A toy robot needs the front half of a coloured belt round its white waist. It is armour for looks, and it also hides the gap above the drum-shaped base. The colour changes by season, so it can't be paint.

Coordinates: x across from the middle, y forward, z up from the floor.

- Waist: half-width 23, front face at y 20, upright from z 60 to 80. Above that the chest widens.
- Base: a drum of radius 36, its axis across the robot at y 0, z 33.
- Fixing: two holes of 2.75 mm in the waist at x ±7, z 79, running back to y 16.8. No screws may show.
- Rear belt half: meets this one at y 0, with outside half-widths of 29.4 at z 70 and 29.8 at z 75. Both halves end at z 69.1 there, just above the drum.
- Buckle: a separate black piece with a 2.6 mm peg at x 0, z 74, whose tip is at y 21.2.

Children will pick at it. 200,000 a year.

The colour has to be in the material, so this is an ABS moulding in coloured resin. A two-plate mould is enough, as everything draws forward or back.

The shell has a 1.4 mm wall, 2.2 mm where the band is raised, and follows the rear half's outline at the seam. Its lower edge drops over the front of the drum, at the middle to z 58.9, 4 mm below where the waist meets the drum, and so hides the gap from the front. Toward the sides the edge is cut to a radius of 36.1 mm, 0.1 mm off the base. Across the front the cut doesn't reach it: at the middle it stands 1.8 mm off the base, a slit that shows from below. So the gap isn't hidden from there, and a child's nail finds a hold. A rib 1 mm thick must be added inside along this edge, running back to the same radius of 36.1 mm. It draws backward like the pegs.

Two 2.6 mm pegs at x ±7 reach back to y 16.8. About 3 mm of each sits in the waist's holes, where cement holds it. That leaves nothing to unscrew and locates the belt at the same time. The pegs are straight where they fit and drafted toward the root.

A boss 5 mm across behind the skin has a 2.75 mm hole for the buckle's peg, which the thin wall alone would hold poorly.

A band raised by 0.8 mm and lines 1 mm wide and 0.35 mm deep give the surface its pattern. The lines cost nothing per piece. The band does: it is solid, so it takes more resin, and as cooling time goes with the square of the wall, it takes (2.2 / 1.4)² = 2.5 times as long to cool as the rest of the shell.

The part in CadQuery (millimetres):

```python
"""Belt front. Forward is -Y here, where the brief counts y forward; heights are from the floor, as in the brief."""

import math
import cadquery as cq

WALL = 1.4
DRAFT = 0.6
SKIN_DRAFT = 1.5
PLAY = 0.1
GRIP_L = 2.9  # length of a seat without draft
LINE_W = 1
LINE_DEPTH = 0.35
PEG_D, PEG_HOLE_D, PEG_BOSS_D = 2.6, 2.75, 5  # pegs are cemented in
DRUM_Z = 33
DRUM_R = 36
BELT = [(50, 29, 29, 33.4, 4.6), (59, 29.3, 26, 29, 4.4), (67, 29.5, 23.5, 26, 3.8), (75, 29, 22, 24.2, 3.3), (81, 27, 21, 22.8, 3), (90, 26, 20.6, 22.8, 2.9)]
BELT_OUTLINE = [(3.6, 58.8), (4.8, 54), (8, 53.5), (11, 56.8), (23, 59.3), (27, 63), (34, 66), (34, 85.5), (24, 85.5), (22, 83.6), (0, 82.9)]
BELT_BAND = [(7.4, 52), (17.7, 70.3), (36, 71.5), (36, 79), (21.5, 79), (21, 88)]
BELT_LINES = [((9.5, 76.8), (35, 76.8)), ((25, 72.6), (25, 78.2))]
BELT_PEGS, BELT_PEG_TIP = [(-7, 79), (7, 79)], 16.8
BUCKLE_Z = 74


def section(z, half, front, n, mid, slope):
    """The front half of the outline at height z, from depth mid forward. n: 2 an ellipse, 3 full. It leans in from mid by slope, the draft."""
    high = front - mid
    lean = min(slope * abs(high), 0.6 * half)
    turns = [k * math.pi / 400 for k in range(401)]
    rise = [abs(math.sin(t)) ** (2 / n) if 0 < k < 400 else 0 for k, t in enumerate(turns)]
    fine = [cq.Vector(-(half - lean * r) * math.copysign(abs(math.cos(t)) ** (2 / n), math.cos(t)), -(mid + high * r), z) for t, r in zip(turns, rise)]
    run = [0]
    for a, b in zip(fine, fine[1:]):
        run.append(run[-1] + (b - a).Length)
    points = [fine[0]]
    for k in range(1, 12):
        s = run[-1] * k / 12
        i = sum(r <= s for r in run) - 1
        points.append(fine[i] + (fine[i + 1] - fine[i]) * ((s - run[i]) / (run[i + 1] - run[i])))
    points.append(fine[-1])
    ways = [cq.Vector(lean, -way * high, 0).normalized() * (run[-1] / 12) for way in (1, -1)]
    curve = cq.Edge.makeSpline(points, tangents=ways, parameters=list(range(13)), scale=False)
    return cq.Wire.assembleEdges([curve, cq.Edge.makeLine(fine[-1], fine[0])])


def even(rows, count=20):
    """Rows at even steps, on curves that pass through the given ones and never overshoot them."""
    steps = [math.hypot(b[0] - a[0], max(abs(v - u) for u, v in zip(a[1:4], b[1:4]))) for a, b in zip(rows, rows[1:])]
    rates = [[(v - u) / h for u, v in zip(a, b)] for a, b, h in zip(rows, rows[1:], steps)]
    slopes = [rates[0], *([2 * p * q / (p + q) if p * q > 0 else 0 for p, q in zip(a, b)] for a, b in zip(rates, rates[1:])), rates[-1]]
    out = []
    for i in range(count):
        s, k = i * sum(steps) / (count - 1), 0
        while k < len(steps) - 1 and s > steps[k]:
            s, k = s - steps[k], k + 1
        t, h = s / steps[k], steps[k]
        out.append([(1 + 2 * t) * (1 - t) ** 2 * a + t * (1 - t) ** 2 * h * p + t * t * (3 - 2 * t) * b + t * t * (t - 1) * h * q for a, b, p, q in zip(rows[k], rows[k + 1], slopes[k], slopes[k + 1])])
    return out


def upright(rows, wall=0.0):
    """The front half of a smooth standing body through rows (z, half, back, front, n), alike left and right.
    wall: the room that far inside, which runs past the open ends and the parting; negative, a skin that far outside."""
    near = lambda table, k: (table[max(k - 1, 0)], table[min(k + 1, len(table) - 1)])
    rows = [(r[0], *(r[i] - wall * math.hypot(1, (b[i] - a[i]) / (b[0] - a[0])) for i in (1, 2, 3)), r[4]) for k, r in enumerate(rows) for a, b in [near(rows, k)]]
    rows[0] = (rows[0][0] - abs(wall) / 2, *rows[0][1:])
    rows[-1] = (rows[-1][0] + abs(wall) / 2, *rows[-1][1:])
    rows = even(rows)
    steep = [min(math.hypot(1, (b[1] - a[1]) / (b[0] - a[0])), 4) for k in range(len(rows)) for a, b in [near(rows, k)]]
    mid = -max(wall, 0) * 0.4
    sections = [section(z, half, front, n, mid, math.tan(math.radians(SKIN_DRAFT)) * s) for (z, half, _, front, n), s in zip(rows, steep)]
    return cq.Workplane(obj=cq.Solid.makeLoft(sections))


def both(points):
    """A closed outline from its right half."""
    return [*points, *((-x, z) for x, z in points[::-1] if x)]


def inset(points, d):
    """The corners of a counterclockwise outline, moved in by d with every corner kept sharp."""
    out = []
    for a, b, c in zip([points[-1], *points[:-1]], points, [*points[1:], points[0]]):
        k, m = math.dist(a, b), math.dist(b, c)
        ux, uz = (a[1] - b[1]) / k, (b[0] - a[0]) / k
        vx, vz = (b[1] - c[1]) / m, (c[0] - b[0]) / m
        s = d / (1 + ux * vx + uz * vz)
        out.append((b[0] + s * (ux + vx), b[1] + s * (uz + vz)))
    return out


def prism(points, start, end, radius, grow):
    """An outline with rounded corners, drawn forward from start to end; it narrows by the draft."""
    outline = cq.Wire.makePolygon([cq.Vector(x, z, 0) for x, z in points], close=True)
    outline = outline.offset2D(grow, "intersection")[0]
    outline = outline.fillet2D(radius, outline.Vertices())
    solid = cq.Solid.extrudeLinear(outline, [], cq.Vector(0, 0, end - start), DRAFT)
    return cq.Workplane(obj=solid.moved(cq.Plane.named("XZ", (0, -start, 0)).location))


# the room inside, less the pegs and the boss of the buckle
room = upright(BELT, WALL)
peg_l = 30 - BELT_PEG_TIP
peg_foot = PEG_D / 2 + (peg_l - GRIP_L) * math.tan(math.radians(DRAFT))
for x, z in BELT_PEGS:
    # straight where it grips, with draft from there on
    peg = (
        cq.Workplane("XY", origin=(x, -BELT_PEG_TIP, z))
        .polyline([(0, 0), (PEG_D / 2, 0), (PEG_D / 2, -GRIP_L), (peg_foot, -peg_l), (0, -peg_l)])
        .close()
        .revolve(360, (0, 0, 0), (0, 1, 0))
    )
    room = room.cut(peg)
room = room.cut(cq.Workplane("XZ", origin=(0, -21, BUCKLE_Z)).circle(PEG_BOSS_D / 2).extrude(9))

# the lines, down to the body that is their floor
marks = cq.Workplane("XZ", origin=(0, 1, 0))
for (x0, z0), (x1, z1) in BELT_LINES:
    marks = (
        marks.pushPoints([(way * (x0 + x1) / 2, (z0 + z1) / 2) for way in (-1, 1)])
        .rect(x1 - x0 or LINE_W, z1 - z0 or LINE_W)
        .extrude(41)
    )
marks = marks.cut(upright(BELT, LINE_DEPTH - 0.8))

# the raised band, which narrows forward by the draft
band_l = 46
band = (
    cq.Workplane("XZ", origin=(0, 1, 0))
    .polyline(both(BELT_BAND))
    .close()
    .workplane(offset=band_l)
    .polyline(inset(both(BELT_BAND), band_l * math.tan(math.radians(DRAFT))))
    .close()
    .loft(ruled=True)
)
band = upright(BELT, -0.8).intersect(band)

drum = cq.Workplane("YZ", origin=(0, 0, DRUM_Z)).circle(DRUM_R + PLAY).extrude(60, both=True)
buckle_hole = cq.Workplane("XZ", origin=(0, -20, BUCKLE_Z)).circle(PEG_HOLE_D / 2).extrude(10)

belt = (
    upright(BELT)
    .union(band)
    .cut(marks)
    .cut(room)
    .intersect(prism(both(BELT_OUTLINE), -2, 36, 0.8, 0.2))
    .cut(drum)
    .cut(buckle_hole)
)

result = belt
```
